- Takes the upper end of a lifter's load chain, inside its carriage.
- Datum: the axis of the chain's last pin, which lies crosswise; the chain runs straight up.
- Connecting link: 11.4 mm between its plates, pin 4.45 mm, plates 11.8 mm high, 17 mm over the pin's ends. The next roller, 8.5 mm in diameter, sits 12.7 mm above, between two inner plates that are also 11.8 mm high.
- The carriage has two upright steel webs, 30 mm apart inside. They reach behind the chain's line only up to 10 mm below the datum. From there to 20 mm above it, their edges are cut back to 7 mm in front of that line.
- Pull: 2.8 kN in use; it should bear five times that, 14 kN, without yielding.
- The link must be fitted by hand after the carriage is in the mast.
- One per lifter, 600 a year.

The shape is an upturned T: a bar between the webs and a tongue up into the link. It is laser cut from 12 mm S355, drilled across and welded in, so no screw lies in the load path.

The tongue is 11 mm wide, 0.4 mm less than the link's inside, with a 4.5 mm hole for the pin. It ends 6.4 mm above the pin, about 2 mm short of the next roller, but only 0.4 mm short of the inner plates beside that roller, which reach down to 12.7 − 5.9 = 6.8 mm. At 14 kN the steel beside the hole, 7.5 × 11 mm, sees 170 MPa.

The bar is 30 mm long and 14 mm high, and its top lies 12 mm below the pin. There the webs still back its full depth. As a simple span it carries 14,000 × 30 / 4 = 105 Nm, or 268 MPa, below yield.

The tongue's sides lie 9.5 mm inside the webs, and the fitted link's pin ends stand out 3 mm from them. The link's 17 mm pins go in from the side, which 9.5 mm would not allow; they pass behind the webs' edges, which are cut back there. The tongue's roots are rounded by 3 mm.

The model, in FreeCAD:

```python
"""Chain anchor, drawn lying flat: the chain runs along +y, and its last pin's axis lies at y = 0, z = 6."""

import FreeCAD as App
import Part
from FreeCAD import Vector

WEB_X = 15
ANCHOR_T = 12
ANCHOR_BAR = (-26, -12)
EYE_D = 4.5


def mirrored(points):
    """The right half of an outline, from the bottom up, with its left half."""
    return [*points, *[(-x, y) for x, y in reversed(points)]]


ANCHOR_EYE = (5.5, 0, ANCHOR_T / 2)

# Welded between the webs; its tongue is as wide as an inner link of ISO 606 08B, and takes the chain's upper end
low, high = ANCHOR_BAR
eye_x = ANCHOR_EYE[0]
outline = [Vector(x, y, 0) for x, y in mirrored([(WEB_X, low), (WEB_X, high), (eye_x, high), (eye_x, 6.4)])]
anchor = Part.Face(Part.makePolygon([*outline, outline[0]])).extrude(Vector(0, 0, ANCHOR_T))
corners = [
    edge
    for edge in anchor.Edges
    if abs(abs(edge.CenterOfMass.x) - eye_x) < 1e-6 and abs(edge.CenterOfMass.y - high) < 1e-6
]
anchor = anchor.makeFillet(3, corners)
eye = Part.makeCylinder(EYE_D / 2, 2 * eye_x, Vector(*ANCHOR_EYE), Vector(-1, 0, 0))

result = anchor.cut(eye)
Part.show(result)
```
